Needed: 150,000 double gears a year, three per floor robot, for the first reduction behind a small motor. Two drive wheels and one brush use it. Heights in mm from the seat on which the gear stands.
- It turns freely on a fixed 2 mm steel pin, between the seat and a lid at 6.2. The lid has a groove 0.4 deep round the pin, from radius 2.1 to 3.9.
- Driven by a brass pinion: 12 teeth, module 0.5, shift +0.1, at heights 2.9 to 5.9, 11.5 from the pin.
- Drives a nylon wheel: 36 teeth, module 0.5, shift −0.1, at heights 0.4 to 3.0, 12 from the pin.
- All teeth have a 25° pressure angle.
- Worst load: 0.028 N m with the drive stalled; speed up to 3,530 rpm.
- Silicone grease, household dust.

The centre distances leave a 34-tooth wheel, shifted −0.1, and a 12-tooth pinion, shifted +0.1. I mould both as one piece in acetal, which runs well against the brass before it and the nylon after it.

The wheel is 2.5 mm wide and the pinion 3.2 mm, 5.7 mm together, so the gear has 0.5 mm of end play under the lid. At stall the pinion's teeth carry 0.028 / 0.003 = 9.3 N. Over 2.6 mm of width at module 0.5, with a form factor of 0.38, that is 19 MPa. The tooth roots are round, but their arcs alone would meet the flanks at sharp inside corners. On the pinion the outline would turn by about 36° there, just where bending stresses its teeth most. A crack could start there, so these corners have a radius of 0.1 mm, on the wheel too; the mating teeth clear it.

The 2.15 mm bore runs with 0.15 mm of play on the pin and leaves about 1.3 mm of wall under the pinion's roots. The mould parts between wheel and pinion. Its gate sits on the wheel's face at radius 3, where the stub turns inside the lid's groove.

CAD program (CadQuery, mm):

```python
"""First cluster. Z = 0 is where wheel and pinion meet, 3.2 above the seat; the wheel is on top."""

from math import acos, cos, degrees, hypot, pi, radians, sin, tan
import cadquery as cq

BACKLASH = 0.12  # modules, taken off each tooth
ROOT_FILLET = 0.1  # where a tooth's flank meets the root's arc
MODULE = 0.5
PINION_TEETH, WHEEL_TEETH = 12, 34
PRESSURE_ANGLE, SHIFT = 25, 0.1  # degrees, modules; stout teeth
CLUSTER_WIDTHS = (2.5, 3.2)  # wheel, pinion
PIN_D = 2


def polar(r, angle):
    return r * cos(radians(angle)), r * sin(radians(angle))


def teeth(module, count, shift=0.0):
    """Involute spur teeth with round roots that blend into the flanks, one of them centred on +x."""
    pitch, alpha, step = module * count / 2, radians(PRESSURE_ANGLE), 360 / count
    base, tip, foot = pitch * cos(alpha), pitch + module * (1 + shift), pitch - module * (1 - shift)

    def half(r):
        roll = acos(min(base / r, 1))
        return degrees((pi / 2 + 2 * shift * tan(alpha) - BACKLASH) / count + tan(alpha) - alpha - tan(roll) + roll)

    middle = (max(foot, base) + tip) / 2
    outline = cq.Workplane("XY").moveTo(*polar(foot, -half(foot)))
    for k in range(count):
        a = step * k
        outline = (
            outline.threePointArc(polar(middle, a - half(middle)), polar(tip, a - half(tip)))
            .lineTo(*polar(tip, a + half(tip)))
            .threePointArc(polar(middle, a + half(middle)), polar(foot, a + half(foot)))
            .threePointArc(polar(foot - module / 4, a + step / 2), polar(foot, a + step - half(foot)))
        )
    wire = outline.close().val()
    roots = [v for v in wire.Vertices() if hypot(v.X, v.Y) < middle]
    return cq.Workplane("XY").add(wire.fillet2D(ROOT_FILLET, roots)).toPending()


def make_cluster():
    """The wheel of one stage over the pinion of the next."""
    wheel, pinion = CLUSTER_WIDTHS
    bore = cq.Workplane("XY", origin=(0, 0, -pinion)).circle((PIN_D + 0.15) / 2).extrude(pinion + wheel)
    return (
        teeth(MODULE, WHEEL_TEETH, -SHIFT).extrude(wheel)
        .union(teeth(MODULE, PINION_TEETH, SHIFT).extrude(-pinion))
        .cut(bore)
    )


result = make_cluster()
```
